At the end of a laser housing, two mirrors that turn the beam stand on a tongue of the bed, and they need a removable cover that keeps stray laser light in and fingers out. From the housing's end face, the bed's upper surface and the tongue's centre line: the tongue is 60.5 mm long, 288 wide and 15 thick, with 5.5 mm fillets at its root, 3 mm radii at its outer corners and two M4 threads in its end face, 7.5 mm down, at 61 mm to the front and 59 to the rear. The mirrors and their screws reach 54 mm out, 138 mm to either side and 58 mm up. The cover slides on from the end and may stand up to 75 mm out and 110 mm high. Its outer edges are within reach. Sixty are built each year.

At 60 a year a folded sheet beats any tool, and 1.5 mm steel stops stray light. The whole cover is one laser-cut blank: an end wall, two cheeks, and a roof bent over between them in two 45° steps, which gives the upper edge a 16 mm chamfer. The seams need no welding, because the roof fits between the cheeks with 0.5 mm at each. The two upper corners do: where the cheeks' bends end, the folded sheet leaves an opening 1.5 mm wide and 8 mm high, in plain sight of the farther mirror. Each is welded shut and ground flush before the cover is coated. The model draws the weld only to the middle of the sheet's thickness.

It is 292 mm wide, which leaves 0.5 mm between each cheek and the tongue, and stands 62 mm out. At 90 mm high it clears the mirrors and leaves room over their screws. The sheet reaches down to the tongue's underside, so the end wall can be screwed to the tongue's end face through two 5.5 mm holes. The cheeks are cut back by 5 mm at their lower inner corners to pass the root fillets, and the cover stops 0.5 mm short of the housing. Stray light has no straight way out through this joint: the mirrors' faces begin 13 mm out from the housing, so light from the farther one runs inward by at least 12.5 mm in 260 and crosses the 0.5 mm within 0.5 × 260 / 12.5 = 10.4 mm. There it strikes the housing's end face, which reaches at least 35 mm past the cover. It does have a straight way out through the slit 1 mm high that each cut-back leaves above the bed. No edge of the cover can close it, because the cover must clear the bed there. So the bed's designer is asked for an aluminium block 10 mm long, 5 wide and 5 high inside each slit, bonded to the tongue's upper surface with its end against the housing and its outer side in line with the tongue's, 0.5 mm clear of the cheek. Until both blocks are on the bed, the slits let stray light out.

All the blank's edges are broken by 0.3 mm, on both faces, before it is folded, because a hand meets the roof's edges and those toward the housing as it draws the cover off. The model shows the breaks on these, on the cheeks' upper rims and on the lower edge; those of the cut-backs and of the rims' inner sides aren't drawn. Once folded and welded, everything is powder-coated black.

The model, in build123d:

```python
"""Fold cover. One sheet: an end wall with two cheeks, and a roof bent over between them.

The housing's end face lies at x = 410, the tongue's centre line at y = -69 and the bed's upper surface at z = 0; x points out, y to the rear.
"""

import math
from collections import namedtuple
from build123d import *

X = Vector(1, 0, 0)
Z = Vector(0, 0, 1)
UP = (Align.CENTER, Align.CENTER, Align.MIN)
PITCH = {3: 0.5, 4: 0.7, 5: 0.8, 6: 1, 8: 1.25, 12: 1.75, 16: 2}  # ISO metric coarse
DEBURR = 0.3  # breaks the cut edges that a hand meets, on pieces too large to tumble
SHEET_HOLE = 5.5  # for M4 in bent sheet
CORE_D = 6.8
DECK_T = 15
HOUSING_L = 820
SHEET = 1.5
FOLD_END, FOLD_TOP, FOLD_CHAMFER, FOLD_FRONT = 472, 90, 16, -215
FOLD_REAR, FOLD_CHEEK, FOLD_GAP = 77, 67, 0.5
FOLD_SCREW_YS = (-130, -10)
Drilling = namedtuple("Drilling", "at along d depth tap thread pitch sink", defaults=(0, 0, 0, 0))


def plain(at, along, d, depth, sink=0):
    return Drilling(Vector(at), along, d, depth, sink=sink)


def tapped(at, along, size, thread, through=False, pitch=None):
    """A blind thread is drilled three pitches deeper."""
    pitch = pitch or PITCH[size]
    return Drilling(Vector(at), along, round(size - pitch, 1 if size <= 13 else 2), thread + (0 if through else 3 * pitch), size, thread, pitch)


def at(origin, z=Z, x=None):
    return Location(Plane(origin=origin, x_dir=x, z_dir=z))


def drill(holes):
    for hole in holes:
        with Locations(at(hole.at, hole.along)):
            Cylinder(hole.d / 2, hole.depth, align=UP, mode=Mode.SUBTRACT)
            if hole.tap:
                Cylinder(hole.tap / 2, hole.thread, align=UP, mode=Mode.SUBTRACT)
            if hole.sink:
                Cone(hole.sink / 2, hole.d / 2, (hole.sink - hole.d) / 2, align=UP, mode=Mode.SUBTRACT)


def rounded(corners):
    face = Face(Wire.make_polygon([c[:2] for c in corners]))
    for x, y, radius in (c for c in corners if len(c) == 3 and c[2]):
        face = face.fillet_2d(radius, [face.vertices().sort_by_distance((x, y, 0))[0]])
    return face if face.normal_at().Z > 0 else -face


def shape(corners, voids=(), cores=()):
    with BuildSketch() as sketch:
        add(rounded(corners))
        for void in voids:
            add(rounded(void), mode=Mode.SUBTRACT)
        for core in cores:
            with Locations(core):
                Circle(CORE_D / 2, mode=Mode.SUBTRACT)
    return sketch.sketch


def break_ends(builder, ends):
    """Chamfers the edges of the outermost face in each of these directions."""
    for end in ends:
        chamfer(builder.faces().sort_by(Axis((0, 0, 0), end))[-1].edges(), DEBURR)


TONGUE_THREADS = [tapped((FOLD_END - SHEET, y, -DECK_T / 2), -X, 4, 8) for y in FOLD_SCREW_YS]
FOLD_COVER_HOLES = [plain(h.at, X, SHEET_HOLE, SHEET) for h in TONGUE_THREADS]
FOLD_START, FOLD_NOTCH = HOUSING_L / 2 + FOLD_GAP, 5  # each notch leaves a slit above the bed, which stays open until the bed has its blocks
FOLD_CHEEK_OUTLINE = [(FOLD_END - 2 * SHEET, FOLD_TOP - FOLD_CHAMFER + 2 * SHEET), (FOLD_END - FOLD_CHAMFER, FOLD_TOP), (FOLD_START, FOLD_TOP),
                      (FOLD_START, 1), (FOLD_START + FOLD_NOTCH, 1), (FOLD_START + FOLD_NOTCH, -DECK_T)]

t, mitre = SHEET, SHEET * math.tan(math.radians(22.5))
root = FOLD_END - 2 * t
roof = [(FOLD_END, FOLD_CHEEK + t), (FOLD_END, FOLD_TOP - FOLD_CHAMFER, 2 * t), (FOLD_END - FOLD_CHAMFER, FOLD_TOP, 2 * t), (FOLD_START, FOLD_TOP), (FOLD_START, FOLD_TOP - t),
        (FOLD_END - FOLD_CHAMFER - mitre, FOLD_TOP - t, t), (FOLD_END - t, FOLD_TOP - FOLD_CHAMFER - mitre, t), (FOLD_END - t, FOLD_CHEEK + t)]
bead = [(root, FOLD_CHEEK), (FOLD_END - t / 2, FOLD_CHEEK), (FOLD_END - t / 2, FOLD_TOP - FOLD_CHAMFER - mitre / 2), (root, FOLD_TOP - FOLD_CHAMFER + 1.5 * t - mitre / 2)]
middle, wide = (FOLD_FRONT + FOLD_REAR) / 2, FOLD_REAR - FOLD_FRONT
with BuildPart() as cover:
    with Locations((root, middle, -DECK_T)):
        with Locations((0, -wide / 2 + 2 * t), (0, wide / 2 - 2 * t)):
            Cylinder(2 * t, FOLD_CHEEK + DECK_T, align=UP)
            Cylinder(t, FOLD_CHEEK + DECK_T, align=UP, mode=Mode.SUBTRACT)
        Box(4 * t, wide - 4 * t, FOLD_TOP, align=UP, mode=Mode.SUBTRACT)
        Box(2 * t, wide, FOLD_TOP, align=(Align.MAX, Align.CENTER, Align.MIN), mode=Mode.SUBTRACT)
    with Locations((FOLD_END - t / 2, middle, -DECK_T)):
        Box(t, wide - 4 * t, FOLD_CHEEK + DECK_T + t, align=UP)
    extrude(Plane.XZ.offset(-middle) * shape(roof), amount=wide / 2 - t - FOLD_GAP, both=True)
    for y in (FOLD_FRONT + t, FOLD_REAR):
        extrude(Plane.XZ.offset(-y) * shape([*FOLD_CHEEK_OUTLINE, (root, -DECK_T)]), amount=t)
    sides = cover.faces().filter_by(Axis.Y).sort_by(Axis.Y)  # from either end: a cheek's outer face, its inner face, the roof's edge
    rims = [edge for cheek in (sides[0], sides[-1]) for edge in cheek.edges() if edge.center().Z > FOLD_TOP - FOLD_CHAMFER]
    chamfer([*rims, *sides[2].edges(), *sides[-3].edges(), *cover.edges().group_by(Axis.X)[0]], DEBURR)  # the last lie toward the housing
    break_ends(cover, [-Z])
    for y in (FOLD_FRONT + 2 * t, FOLD_REAR - t / 2):  # the weld that shuts each upper corner
        extrude(Plane.XZ.offset(-y) * shape(bead), amount=1.5 * t)
    drill(FOLD_COVER_HOLES)

result = cover.part
```
